On the flat bed of a braille embosser, this part guides an A4 sheet (210 x 297 mm) on all four sides, so that a blind user can place it by touch and lift it out again at the middle of its front edge. Taking the sheet's middle as datum, it surrounds a 2 mm thick die frame of 211 x 298 mm, notched 30 mm wide and 7 mm deep in the middle of its front edge, on which the sheet lies, with a 0.8 mm hold-down frame on top of the 0.2 mm paper; a foot sweeps across 4 mm above the bed and must not catch. The bed is free to 164 mm on the left, 150.5 mm on the right (where a rubber grommet's flange, 1.2 mm high, reaches in to 149 mm), 262 mm to the front and 213 mm to the rear, hands lean on it, and 40 are made a year.

The part has to be a soft-edged nest, not a structure. Firm closed-cell foam sheet with an adhesive back is kind to hands, sticks to the bed without screws, and is laser-cut in one pass.

The thickness follows from the stack: 2 + 0.2 + 0.8 = 3 mm. The mat therefore ends flush with the hold-down frame, stands 1 mm above the die as a guide for the paper, and leaves 1 mm under the foot. The window is 211 x 298 mm, which gives the sheet 0.5 mm on each side.

A 30 mm wide notch reaches 7 mm out from the window's front edge, where a fingertip gets under frame and sheet. The outline is 300 x 416 mm, inside the free area, with 2 mm corners. Its right edge overlaps the grommet's flange by 1 mm, where the foam gives way.

The part in OpenSCAD (millimetres):

```openscad
// Mat. y from the middle of the sheet; only MAT_Y and SHEET_Y count from the front of the machine's frame.

$fn = 96;

EDGE_R = 2;
MAT_W = 300;
MAT_Y = [56, 472];
MAT_T = 3;
SHEET_W = 210;
SHEET_D = 297;
SHEET_Y = 284.5;
NEST = [SHEET_W + 1, SHEET_D + 1];  // the mat stands 1 above the die and guides the sheet all round
FINGER_NOTCH = [30, 14];  // in the nest's front edge, where frame and sheet are lifted

module rounded_rectangle(size, r) {
    offset(r) offset(delta = -r) square(size, center = true);
}

linear_extrude(MAT_T)
    difference() {
        translate([0, (MAT_Y[0] + MAT_Y[1]) / 2 - SHEET_Y])
            rounded_rectangle([MAT_W, MAT_Y[1] - MAT_Y[0]], EDGE_R);
        square(NEST, center = true);
        translate([0, -NEST[1] / 2])
            rounded_rectangle(FINGER_NOTCH, EDGE_R);
    }
```
